In a robot's elbow a belt pulley drives a tube shaft, while another shaft runs through its middle at its own speed. The hub joins pulley and tube. Sizes in mm; z 0 is the mouth of the tube's splined sleeve, positive toward the rear.

- Sleeve: takes a spline of module 1.5, 28 teeth, 30 long, from z −30 to 0.
- Bearings 55 × 80 × 13 at z 15–28 and z 58–71.
- Pulley: bore 55, z 32–58, keyed 8 × 7 × 20.
- Inner shaft: 25 across up to z 11, 13 to z 23, then 37.
- Torque 35 N m, belt pull 760 N, up to 4,000 rpm.
- Dry surroundings.
- A hundred are needed yearly.

The inner shaft sets the bore. I drill 28 mm from the front, which clears the 25 part by 1.5 mm all round. At z 18 the bore opens to 40, ahead of the 37 part.

Outside, both bearings and the pulley share one ground diameter of 55. A collar of 62, 4 mm wide, parts front bearing from pulley, so everything else slides on from the rear and stacks against it. The belt's pull falls between the bearings.

The neck behind the spline is 37 mm, just under the tooth root of 38.2, so a shaper cutter runs out freely. This is the weakest section: 35 N m on a 37 × 28 tube is 5 MPa. Strength therefore isn't the issue; seats and spline that keep their shape are. I turn the hub from 42CrMo4, shape the spline, mill the key seat and grind the bearing seats. A 50 mm hob would need 19 mm of run-out ahead of the 55 seat, and the neck gives 14.

The model, in CadQuery:

```python
"""Belt hub. Its z 0 is the front end of the spline, which is z -30 in the brief."""

import math
import cadquery as cq


class Teeth:
    """Involute teeth at 20 degrees, with one on +x."""

    def __init__(self, module, count, lash=0.15):
        self.module = module
        self.count = count
        self.lash = lash

    @property
    def tip(self):
        return self.module * (self.count + 2)

    @property
    def radius(self):
        return self.module * self.count / 2


class Key:
    """A parallel key to DIN 6885 A, with the depths of its seat in shaft and hub."""

    def __init__(self, wide, high, long, shaft, hub):
        self.wide = wide
        self.high = high
        self.long = long
        self.shaft = shaft
        self.hub = hub


def polar(r, angle):
    return r * math.cos(math.radians(angle)), r * math.sin(math.radians(angle))


TIGHT = 0.012
KEY_8_SHORT = Key(8, 7, 20, 4, 3.3)
B6911 = (55, 80, 13)
J5_SPLINE = Teeth(1.5, 28, lash=0.06)
SPLINE_LENGTH = 30
BELT_HUB_KEY_Z = 75
EDGE = 0.5


def key_seat(key, d, z):
    """In a shaft of diameter d, on +x."""
    return (
        cq.Workplane("YZ", origin=(d / 2 - key.shaft, 0, z))
        .slot2D(key.long, key.wide, 90)
        .extrude(key.shaft + 1)
    )


def half_tooth(radius, thick, r, pressure=20):
    """Half the angle, in degrees, that an involute tooth takes up at r."""
    involute = [math.tan(a) - a for a in (math.radians(pressure), math.acos(min(radius * math.cos(math.radians(pressure)) / r, 1)))]
    return math.degrees(thick / 2 / radius + involute[0] - involute[1])


def tooth_gaps(teeth, length):
    root, top = teeth.radius - 1.25 * teeth.module, teeth.tip / 2 + 0.1
    base = max(teeth.radius * math.cos(math.radians(20)), root + 0.1 * teeth.module)
    thick = math.pi * teeth.module / 2 - teeth.lash
    flank = [
        polar(r, 180 / teeth.count - half_tooth(teeth.radius, thick, r))
        for r in (root, base, (base + teeth.radius) / 2 + teeth.module / 4, top)
    ]
    other = [(u, -v) for u, v in flank]
    gap = (
        cq.Workplane("XY")
        .moveTo(*flank[0])
        .lineTo(*flank[1])
        .threePointArc(flank[2], flank[3])
        .threePointArc((top, 0), other[3])
        .threePointArc(other[2], other[1])
        .lineTo(*other[0])
        .threePointArc((root, 0), flank[0])
        .close()
        .extrude(length)
        .val()
    )
    return (
        cq.Workplane("XY")
        .polarArray(0, 180 / teeth.count, 360, teeth.count)
        .eachpoint(lambda place: gap.moved(place))
    )


def make_belt_hub():
    spline = J5_SPLINE.tip / 2
    seat = (B6911[0] + TIGHT) / 2
    # Corners (radius, z) round the section, with its square edges broken.
    corners = [
        (spline - EDGE, 0), (spline, EDGE),
        (spline, SPLINE_LENGTH - EDGE), (spline - EDGE, SPLINE_LENGTH),
        (18.5, SPLINE_LENGTH), (18.5, 44),
        (seat - EDGE, 44), (seat, 44 + EDGE),
        (seat, 58),
        (31 - EDGE, 58), (31, 58 + EDGE),
        (31, 62 - EDGE), (31 - EDGE, 62),
        (seat, 62),
        (seat, 101 - EDGE), (seat - EDGE, 101),
        (20 + EDGE, 101), (20, 101 - EDGE),
        (20, 48),
        (14 + EDGE, 48), (14, 48 - EDGE),
        (14, EDGE), (14 + EDGE, 0),
    ]
    return (
        cq.Workplane("XZ")
        .polyline(corners)
        .close()
        .revolve(360, (0, 0), (0, 1))
        .cut(tooth_gaps(J5_SPLINE, SPLINE_LENGTH))
        .cut(key_seat(KEY_8_SHORT, B6911[0], BELT_HUB_KEY_Z))
    )


result = make_belt_hub()
```
